Lower half of the ball that lifts the back of a pool cleaner under water. The datum is the ball's centre.

- The upper half meets it in a plane through the centre, which also holds the arm's axis. That half has the same outside, and a recess in its rim 58.8 mm across and 3.1 mm deep.
- The arm, in ASA, comes in radially. Its tip is 10.5 mm thick for 15 mm and ends 31.3 mm from the centre.
- Both halves together must lift 0.5 to 0.7 N. Less won't hold the cleaner's attitude; more tips it onto its nose.
- The ball stays dry inside at 3 m depth, for five seasons, in chlorinated water and sun.
- Someone may press on the ball with 50 N, square to the arm.
- 50,000 a year.

The lift has an upper limit, so the shell may be heavy, and rigid PVC suits: it is dense, lasts in pool water and takes solvent cement. With a radius of 31.3 mm and a 4 mm wall, the ball displaces 131 g and weighs about 65 g, which leaves 0.65 N. A 3 mm wall would lift nearly 0.8 N. Water at 3 m stresses the wall by only 0.1 MPa; the 50 N push bears on the cement round the arm, and is to be tested.

The rim carries a ring 2 mm thick and 3 mm high, 58.6 mm across, which enters the other half's recess. This stepped lap centres the halves and gives the cement a long path.

The arm must not open a second leak. Its socket therefore lies outside the sphere and ends blind at the ball's surface. This half forms half of it, 19 mm across and 14.7 mm deep, with 0.08 mm for cement. The mould needs no slides.

The model, in CadQuery:

```python
"""Float bottom."""

import cadquery as cq

CEMENT_GAP = 0.08
ARM_TIP_D = 10.5
BALL_R, BALL_SOCKET_D, BALL_SOCKET_END = 31.3, 19, 46
BALL_WALL, BALL_STEP = 4, 3  # hollow, it lifts 0.6 N: with more, the flooded cleaner would tip onto its nose


def turned(plane, *corners):
    """A solid of revolution about the plane's vertical axis from its corners: (radius, height)."""
    return cq.Workplane(plane).polyline(corners).close().revolve(360, (0, 0), (0, 1))


def make_float_bottom():
    """The shell below the seam, with half of the blind socket for the arm, which points to +Y."""
    r, end, bore = BALL_SOCKET_D / 2, BALL_SOCKET_END, ARM_TIP_D / 2 + CEMENT_GAP
    socket = (
        turned("XY", (0, BALL_R - 3), (r + 0.1, BALL_R - 3), (r, end - 0.3), (0, end))
        .edges("%CIRCLE").edges(">Y").fillet(2)
    )
    chamber = turned("XY", (0, BALL_R), (bore, BALL_R), (bore, end - 0.8), (bore + 0.6, end), (0, end + 1))
    rim = turned(
        "XZ",
        (BALL_R - 1, -0.6), (BALL_R + 0.25, -0.4), (BALL_R + 0.3, 0), (BALL_R + 0.25, 0.4), (BALL_R - 1, 0.6),
    )
    above_seam = cq.Workplane("XY").box(120, 120, 60, centered=(True, True, False))

    half = (
        cq.Workplane("XY")
        .sphere(BALL_R)
        .union(socket)
        .union(rim)
        .cut(cq.Workplane("XY").sphere(BALL_R - BALL_WALL))
        .cut(chamber)
        .cut(above_seam)
    )

    # the halves are cemented on a stepped lap
    inner, lap = BALL_R - BALL_WALL, BALL_R - BALL_WALL / 2
    step = turned(
        "XZ",
        (inner, 0), (lap, 0), (lap - 0.07, BALL_STEP - 0.5), (lap - 0.4, BALL_STEP), (inner + 0.05, BALL_STEP),
    )
    return half.union(step)


result = make_float_bottom()
```
